On each landing skid of a 23 kg drone the straight runner must join the foot of a leg at either end, so that crews can replace a bent piece with hand tools; there are four such joints, 600 a year. Both tubes are 17.46 mm outside with a 1.5 mm wall, lie on one axis 15 mm above the ground with a 1 mm gap between their ends, and have 4.1 mm level cross holes 12 mm to either side of the joint's middle. A 3 g landing with the runner's middle on a kerb bends the joint with about 20 N m, and foam sleeves on the leg begin 24 mm from the middle.

The joint must carry bending, come apart with a key and a spanner, and stay off the ground. An outside sleeve does this and leaves both tubes plain. It is sawn from 22.2 mm 6061 tube, reamed to 17.7 mm, cross-drilled in a jig and anodised.

The bore gives 0.24 mm of play on the diameter, so a slightly scratched tube still goes in. The length of 48 mm just meets the foam and holds about 23 mm of each tube. Two 4.1 mm holes, 24 mm apart, take an M4 screw through each tube, with a locknut of 7 mm across flats.

The section has about 640 mm³, so 20 N m gives 31 MPa, far below the yield of 6061. The level holes lie near the neutral axis for this load and cost little strength. Below the sleeve 3.9 mm remain to the ground, so the foam feet touch first.

CAD program (build123d, mm):

```python
"""Skid coupler, along z from one end: the joint's middle is at z = 24, and y is level."""

from build123d import *

SIDES = (1, -1)
SOCKET_TUBE = 22.225
SOCKET_BORE = 17.7
COUPLER_L = 48
COUPLER_BOLT = 12
SOCKET_WALL = (SOCKET_TUBE - SOCKET_BORE) / 2
LEG_HOLE = 4.1


def aim(point, z, x=None):
    """The place at a point whose z axis points that way."""
    return Plane(origin=point, x_dir=x, z_dir=z).location


Y = Vector(0, 1, 0)
d = SOCKET_TUBE
wall = SOCKET_WALL
length = COUPLER_L
holes = [(COUPLER_L / 2 + s * COUPLER_BOLT, LEG_HOLE, Y) for s in SIDES]

with BuildPart() as part:
    with BuildSketch():
        Circle(d / 2)
        Circle(d / 2 - wall, mode=Mode.SUBTRACT)
    extrude(amount=length)
    for z, size, way in holes:
        with Locations(aim((0, 0, z), way)):
            Cylinder(size / 2, 2 * d, mode=Mode.SUBTRACT)

result = part.part
```
